This plate hangs from four soft dampers under a drone and carries a camera gimbal, a load of 14 N, on a bayonet connector. From the connector's centre at the plate's lower face, the rear dampers stand upright 55 mm to each side and 42 mm behind; the front ones are 56 mm to each side, 74.4 mm ahead and 14 mm lower, tilted so that their seats slope down forward by 18°. Every damper buttons into its seat with a neck 9 mm across and 3.04 mm long; the connector's body is 44 mm across, with a flange above and four M2.5 screws on a 26 mm radius at 45° to the aircraft's axis. It works outdoors, and 4,000 are made a year.

The dampers' necks call for sheet 3.04 mm thick, and their positions lie on two planes that meet at 18°. One laser-cut piece of 5052-H32 with a single bend line therefore does the whole job, and this alloy bends well at a 4 mm inside radius.

The centre has a 44.4 mm hole for the connector, with four M2.5 threads round it. Arms reach out from there to the four 9 mm damper holes, and the rest of the sheet is left away.

The front pair carries 14 × 42 / 116 = 5 N, or 2.5 N on each leg. A leg is about 15 mm wide, and near the bend it sees only some 5 MPa, so the necks and not the strength set the thickness.

All outside corners are rounded by 4 mm, which spares fingers. The threads are cut after bending.

CAD program (CadQuery, mm):

```python
"""Gimbal plate. Its flat part's lower face lies at z = 0, y points forward, and the connector's centre is at (0, 200)."""

import math
import cadquery as cq

SIDES = (1, -1)  # right, left
PLATE = 3.04  # aluminium sheet


def tan(degrees):
    return math.tan(math.radians(degrees))


def polar(radius, degrees):
    return radius * math.cos(math.radians(degrees)), radius * math.sin(math.radians(degrees))


def both_sides(half):
    """An outline from its right half."""
    return [*half, *((-u, v) for u, v in reversed(half) if u)]


BEAM_LEVEL = 256
REAR_DAMPER, FRONT_DAMPER = (55, 158), (56, 48)  # x and y; x, and how far past the bend on the upper plate, from which the dampers hang
DAMPER_NECK, DAMPER_HEIGHT = 9, 18
GIMBAL_AT = (0, 200)
GIMBAL_D = 44
GIMBAL_SCREW = 2.5  # a thread stands at its major diameter
GIMBAL_SCREWS = [polar(26, 45 + 90 * k) for k in range(4)]
UPPER_Z = BEAM_LEVEL - PLATE
LOWER_Z = UPPER_Z - DAMPER_HEIGHT - PLATE
BEND, BEND_RADIUS, BEND_K = 18, 4, 0.43  # both plates' front legs slope down
BEND_LENGTH = math.radians(BEND) * (BEND_RADIUS + BEND_K * PLATE)
BEND_SHIFT = (UPPER_Z - LOWER_Z) * tan(BEND / 2)  # this lower plate bends so much sooner than the upper one, and its legs are so much shorter
UPPER_BEND = 234
LOWER_BEND = UPPER_BEND - BEND_SHIFT
HALF_WIDTH = 32  # at the bend


def damper_holes(start, shorter=0):
    """In the flat: the rear pair, then the front one."""
    front = (FRONT_DAMPER[0], start + BEND_LENGTH + FRONT_DAMPER[1] - shorter)
    return [(side * x, y) for x, y in (REAR_DAMPER, front) for side in SIDES]


def front_legs(half, start, shorter=0):
    x, y = damper_holes(start, shorter)[2]
    return [(half, start + 6), (x + 12, y + 2), (x - 5, y + 12), (half - 14, start + 12)]


def gimbal_plate_blank():
    corners = [(14, 167), (24, 172), (56, 146), (68, 159), (HALF_WIDTH, 189), *front_legs(HALF_WIDTH, LOWER_BEND, BEND_SHIFT)]
    screws = [(GIMBAL_AT[0] + x, GIMBAL_AT[1] + y) for x, y in GIMBAL_SCREWS]
    return (
        cq.Workplane("XY")
        .polyline(both_sides(corners))
        .close()
        .extrude(PLATE)
        .edges("|Z")
        .fillet(4)
        .pushPoints(damper_holes(LOWER_BEND, BEND_SHIFT))
        .circle(DAMPER_NECK / 2)
        .cutThruAll()
        .pushPoints([GIMBAL_AT])
        .circle(GIMBAL_D / 2 + 0.2)
        .cutThruAll()
        .pushPoints(screws)
        .circle(GIMBAL_SCREW / 2)
        .cutThruAll()
    )


def bent_plate(blank, start):
    size = 400  # more than the blank's
    rear = blank.intersect(cq.Workplane("XY").box(size, size, size).translate((0, start - size / 2, 0)))
    bend = (
        cq.Workplane("XZ", origin=(0, start, 0))
        .center(0, -BEND_RADIUS)
        .moveTo(0, BEND_RADIUS + PLATE / 2)
        .rect(2 * HALF_WIDTH, PLATE)
        .revolve(BEND, (0, 0, 0), (-1, 0, 0))
    )
    legs = (
        blank.intersect(cq.Workplane("XY").box(size, size, size).translate((0, start + BEND_LENGTH + size / 2, 0)))
        .translate((0, -BEND_LENGTH, 0))
        .rotate((0, start, -BEND_RADIUS), (1, start, -BEND_RADIUS), -BEND)
    )
    return rear.union(bend).union(legs)


result = bent_plate(gimbal_plate_blank(), LOWER_BEND)
```
